A foam head is clamped to a steel plate on a robot's arm and can be shifted along it. While its clamp bolts are slack, the head hangs on an M10 jack screw. This piece carries that screw.

- The screw runs parallel to the plate, 30 mm in front of its face and 15 mm in from its side edge.
- Its head rests on the piece over a washer 20 mm across. Two thin nuts jammed together under the piece form a collar with 0.2 mm of play.
- The screw must turn by hand spanner without binding.
- From the piece's underside to the plate's upper end there is 20 mm.
- Load: a 40 kg head, so 400 N along the screw.

The robots need 24 of these a year.

This is a short bracket in bending. S235 flat bar, welded by its end to the plate, is the simplest form.

With the load 30 mm out, a section 30 mm wide and 15 mm thick is stressed at the weld by 400 × 30 / (30 × 15² / 6) = 11 N/mm². The 15 mm also fits under the plate's upper end.

The bar is 45 mm long, 15 mm past the screw's axis, so the 20 mm washer rests fully on it. At 30 mm wide it ends flush with the plate's side.

The hole is 10.5 mm, plain. The half millimetre lets the screw turn and settle in line with the thread below. It is drilled after welding, because a lug pulled slightly askew would otherwise make the screw bind.

CAD program (FreeCAD, mm):

```python
"""Lift lug.

The origin is the middle of its underside. z points up along the screw, and x away from the plate, whose face is at x = -22.5.
"""

import FreeCAD as App
import Part
from FreeCAD import Vector

DOWN = Vector(0, 0, -1)

ARM_W = 80
WING_THICK = 10
BRACKET_THICK = 15
LIFT_LUG_LENGTH, LIFT_LUG_WIDTH, LIFT_LUG_THICK = 45, 30, 15
LIFT_BLOCK_LENGTH = 30
WING_FACE = ARM_W / 2 + WING_THICK
LIFT_U = WING_FACE + BRACKET_THICK + LIFT_BLOCK_LENGTH / 2
HOLE_D = 10.5
HOLE_POINT = Vector(LIFT_U - WING_FACE - LIFT_LUG_LENGTH / 2, 0, LIFT_LUG_THICK)

part = Part.makeBox(
    LIFT_LUG_LENGTH,
    LIFT_LUG_WIDTH,
    LIFT_LUG_THICK,
    Vector(-LIFT_LUG_LENGTH / 2, -LIFT_LUG_WIDTH / 2, 0),
)
hole = Part.makeCylinder(HOLE_D / 2, LIFT_LUG_THICK, HOLE_POINT, DOWN)

result = part.cut(hole)
Part.show(result)
```
